- Keeps six thin wires in their groove, out of reach of a crank that swings just below them inside a robot's housing.
- Datum: the crank's shaft. The housing's ceiling lies 17 mm above it.
- The groove runs square to the shaft, is 15 mm wide and 4 mm deep, and is centred over the crank.
- Beside the groove the ceiling is flat, 31 mm wide in all. The roof there is 8 mm thick and must stay gas-tight.
- The crank's hub turns within 13.2 mm of the shaft's axis on its upper side, over nearly the full width. At mid-width the end of its 8 mm cross pin stands a little proud and turns within 13.5 mm.
- The wires are laid and covered on the bench, before the crank goes in.
- Dry nitrogen, no load but the wires' spring.
- 200 a year.

Only 3.8 mm lies between the ceiling and the crank's hub, and 3.5 mm at its cross pin, so the guard must be thin. Sheet of 1 mm leaves 2.5 mm over the pin. 304 stainless is stiff enough at that thickness and needs no coating.

The plate is 38 mm along the wires and 30 mm across. It spans the 15 mm groove, rests on the flats beside it, and reaches nearly 6 mm past the hub at each end.

Two M3 screws hold it, one on each flat, at opposite corners. They stand 15 mm from the shaft's plane, where the round hub has already fallen away from their heads. Screws 5 mm long go 4 mm into the 8 mm roof and do not pierce it. The blank is laser-cut, then tumbled until its edges are round, because the wires lie on them.

The part in build123d (millimetres):

```python
"""Wire guard. x runs along the wires, y along the crank's shaft; z = 0 is the face toward the crank, 16 mm above the shaft's axis."""

from build123d import *

AFT = (1, 0, 0)
RIGHT = (0, 1, 0)
UP = (0, 0, 1)
SIDES = (-1, 1)
CLEARANCE = {2: 2.4, 2.5: 2.9, 3: 3.4, 4: 4.5, 5: 5.5, 6: 6.6}
GUARD = (38, 30)
GUARD_T = 1
GUARD_SCREWS = [(s * 15, s * 11.2) for s in SIDES]
SINK = (Align.CENTER, Align.CENTER, Align.MAX)
CUT = Mode.SUBTRACT


def at(point, way=UP, x=None):
    """A place whose z points along way."""
    return Plane(origin=point, z_dir=way, x_dir=x or (RIGHT if way[0] else AFT)).location


def level(points, z, way=UP):
    """Places at (x, y) on a level face."""
    return [at((x, y, z), way) for x, y in points]


def bore(places, d, depth):
    with Locations(*places):
        Cylinder(d / 2, depth, align=SINK, mode=CUT)


def prism(sketch, axis, start, end, mode=Mode.ADD):
    """Extrudes a sketch in (y, z), (x, z) or (x, y) along "X", "Y" or "Z"."""
    plane = {"X": Plane.YZ.offset(start), "Y": Plane.XZ.offset(-start), "Z": Plane.XY.offset(start)}[axis]
    extrude(plane * sketch, end - start, dir={"X": AFT, "Y": RIGHT, "Z": UP}[axis], mode=mode)


def outline(points, radius=0):
    """Closed polygon, rounded by one radius or by one for each corner."""
    radii = radius if isinstance(radius, list) else [radius] * len(points)
    with BuildSketch(mode=Mode.PRIVATE) as sketch:
        area = sum(a[0] * b[1] - b[0] * a[1] for a, b in zip(points, points[1:] + points[:1]))
        Polygon(*(points if area > 0 else points[::-1]), align=None)
        for point, r in zip(points, radii):
            if r:
                fillet(sketch.vertices().sort_by_distance((*point, 0))[0], r)
    return sketch.sketch


def pad(size, radius=0, centre=(0, 0)):
    return outline([(centre[0] + a * size[0] / 2, centre[1] + b * size[1] / 2) for a, b in ((-1, -1), (1, -1), (1, 1), (-1, 1))], radius)


with BuildPart() as guard:
    prism(pad(GUARD, 2), "Z", 0, GUARD_T)
    bore(level(GUARD_SCREWS, GUARD_T), CLEARANCE[3], GUARD_T)

result = guard.part
```
